This loose lid closes a bedside clock and carries its filling door and top controls; it must lift off by hand for rinsing the tank, and one is built a year. From its middle, the end walls' inner faces are at x = ±127, and four tabs of the side walls, 50.8 mm wide and 5 mm thick, stand at x = ±50.8 with outer faces at y = ±63.5. A 50 mm square door, 5 mm thick and flush on top, is centred at (−70, −7) on a hinge with its pin at x = −95.5, 2.2 mm above the surface, and two 3 mm wood screws 11 mm behind the pin, 27 mm apart; towards +x there must be room for a 21 × 36 mm key block and a 20 × 19 mm cancel button pressed with 3 N, both with bezels 2 mm wider all round. The closed door rests on a 61 mm square frame with a 41 mm square opening, centred on the door and glued under the lid.

It has to drop on and lift off without sticking, yet stay put when a button is pressed. I laser-cut it from 5 mm plywood, the door's thickness, so the two tops are flush.

- **Fit:** the panel is 253.4 × 127 mm, 0.6 mm shorter than the box's inside. Its four edge notches are 51.4 mm wide and 5.3 mm deep, so it slips over the tabs even if the box is glued slightly out of square.
- **Door opening:** 52 mm square. The door's lower edge swings on a radius of √(50.5² + 7.2²) = 51.0 mm, and the opening's edge is 51.5 mm from the pin. It passes by 0.5 mm.
- **Controls:** cut-outs of 21.4 × 36.4 mm at x = 65 and 20.4 × 19.4 mm at x = 99, both on the centre line. The wood between them is 13 mm wide, so the bezels do not meet.
- **Hinge:** two 2.1 mm pilots are drilled right through, because the screws need the full 5 mm to hold.

CAD program (CadQuery, mm):

```python
"""Lid."""

import cadquery as cq

PLY = 5
INNER_L = 254
BOX_W = 127
FINGER = INNER_L / 5
LID_PLAY = 0.6
HATCH_X, HATCH_Y = -70, -7
DOOR, DOOR_GAP = 50, 1  # the swinging edge passes the lid by 0.5
HINGE_X = HATCH_X - (DOOR + DOOR_GAP) / 2
HINGE_HOLE_X, HINGE_HOLE_Y = 11, 13.5
HINGE_PILOT = 2.1
LID_PILOTS = [(HINGE_X - HINGE_HOLE_X, HATCH_Y + s * HINGE_HOLE_Y) for s in (-1, 1)]
KEYS_X = 65
KEYS_L = 21
KEYS_W = 36
CANCEL_X = 99
CANCEL_L = 20
CANCEL_W = 19
CUT_PLAY = 0.4  # of a cut-out round the part in it


def fingered_panel(length, play):
    """The lid's outline, with two notches in each long edge for the walls' tabs."""
    return (
        cq.Sketch()
        .rect(length, BOX_W)
        .rarray(2 * FINGER, BOX_W, 2, 2)
        .rect(FINGER + play, 2 * PLY + play, mode="s")
        .reset()
    )


lid = (
    cq.Workplane("XY")
    .placeSketch(fingered_panel(INNER_L - LID_PLAY, LID_PLAY))
    .extrude(PLY)
    .faces(">Z")
    .workplane(origin=(0, 0, PLY))
    .moveTo(HATCH_X, HATCH_Y)
    .rect(DOOR + 2 * DOOR_GAP, DOOR + 2 * DOOR_GAP)
    .moveTo(KEYS_X, 0)
    .rect(KEYS_L + CUT_PLAY, KEYS_W + CUT_PLAY)
    .moveTo(CANCEL_X, 0)
    .rect(CANCEL_L + CUT_PLAY, CANCEL_W + CUT_PLAY)
    .cutThruAll()
    .faces(">Z")
    .workplane(origin=(0, 0, PLY))
    .pushPoints(LID_PILOTS)
    .hole(HINGE_PILOT)
)

result = lid
```
